Between a robot joint's gear and the next link sits this flange. Take z = 0 as its end in the link's socket.

The socket is 141 mm across and 12.5 deep. Sixteen countersunk M4 × 10 screws come in radially at z = 6.25, the first 11.25° from a 3.1 mm key notch at 0°.

The gear's output face lies at z = 14. It is 110 mm across with a 42 mm bore (free for 4.5 mm, up to the input shaft's bearing), twelve M5 threads on a 100 mm circle from 0°, and two radial slots, 4.1 wide, at 15° and 105° on that circle. The bore must centre the flange.

A cable tube, 15.04 mm across, is pressed through the middle and must stand true.

Peak torque is 433 N m, and 838 in a collision. Each robot has two, so make 10,000 a year.

The screws decide the material. An M5 of class 12.9 pulls about 10 kN, and its 8.5 mm head over a 5.5 mm hole presses with 10,000 / 33 = 303 MPa. That would sink into common aluminium, so the flange is C45, turned, drilled and nickel plated.

With friction of 0.1 the twelve screws carry 12 × 10,000 × 0.1 × 0.05 = 600 N m, above the peak. Two holes for pressed 4 mm pins, at the gear's slots, take what a collision adds. The slots run radially, so only the 41.97 mm pilot, 4 long, centres the flange.

The plate is 5 mm thick. With the pilot, and less a 0.5 mm lead-in, it gives the cable tube 8.5 mm of grip. The rim is 11 mm thick, so the radial M4 threads can be 7.5 deep and still end blind. Its outside is 140.94 mm, a sliding fit. A 3 mm hole at 0° takes the key pin.

The model, in CadQuery:

```python
"""Large output flange."""

import cadquery as cq

SLIP = 0.06
CLOSE = 0.03
DOWEL_GRIP = 0.02
LEAD = 0.5  # lead-in chamfer
PITCH = {2: 0.4, 3: 0.5, 4: 0.7, 5: 0.8, 6: 1, 8: 1.25}
CLEAR = {2: 2.2, 3: 3.4, 4: 4.5, 5: 5.5, 6: 6.6, 8: 8.5, 10: 11}
COLLAR_STEP = 2
SEAM = 1.5
KEY_D = 3
KEY_LENGTH = 8
DRIVE_PIN_D = 4
FLANGE_PLATE, FLANGE_RIM, FLANGE_PILOT = 5, 7, 4
CABLE_TUBE_D = 15

radius = 76  # of the barrel
band = 14
collar = 3.5  # wall of the coupling's collar
screws, thread = 16, 4  # radial screws of the coupling
gear_screw = 5  # thread
output_circle, output_screws = 100, 12
bearing = 42  # outside of the input shaft's bearing

collar_r = radius - COLLAR_STEP
socket_r = collar_r - collar
spigot_r = socket_r - SLIP / 2
screw_line = (band - SEAM) / 2


def radial_hole(r, d, depth):
    """A hole drilled inward along x from radius r."""
    return cq.Workplane("YZ", origin=(r, 0, screw_line)).circle(d / 2).extrude(-depth)


def tapped_hole(r, d, depth):
    """A blind thread; its tap drill goes three pitches further."""
    return radial_hole(r, d, depth).union(radial_hole(r, d - PITCH[d], depth + 3 * PITCH[d]))


# z = 0 is the end that seats in the next port; the gear lies on z = band
rim = socket_r - FLANGE_RIM
floor = band - FLANGE_PLATE
pilot = (bearing - CLOSE) / 2
bore = CABLE_TUBE_D / 2
top = band + FLANGE_PILOT

flange = (
    cq.Workplane("XZ")
    .polyline([
        (rim - 4, 0), (spigot_r - LEAD, 0), (spigot_r, LEAD),
        (spigot_r, band - LEAD), (spigot_r - LEAD, band),
        (pilot, band), (pilot, top - LEAD), (pilot - LEAD, top),
        (bore, top), (bore, floor + LEAD), (bore + LEAD, floor), (rim - 4, floor),
    ])
    .close()
    .revolve(360, (0, 0, 0), (0, 1, 0))
)

# Output screws and the two drive pins between them
screw_holes = (
    cq.Workplane("XY", origin=(0, 0, band))
    .polarArray(output_circle / 2, 0, 360, output_screws)
    .circle(CLEAR[gear_screw] / 2)
    .extrude(-FLANGE_PLATE)
)
pin_holes = (
    cq.Workplane("XY", origin=(0, 0, band))
    .polarArray(output_circle / 2, 180 / output_screws, 90, 2)
    .circle((DRIVE_PIN_D - DOWEL_GRIP) / 2)
    .extrude(-FLANGE_PLATE)
)
flange = flange.cut(screw_holes).cut(pin_holes)

# Radial coupling screws
coupling_hole = tapped_hole(socket_r, thread, FLANGE_RIM + LEAD)
for k in range(screws):
    angle = (k + 0.5) * 360 / screws
    flange = flange.cut(coupling_hole.rotate((0, 0, 0), (0, 0, 1), angle))

# Key
flange = flange.cut(radial_hole(collar_r, KEY_D - DOWEL_GRIP, KEY_LENGTH + LEAD))

result = flange
```
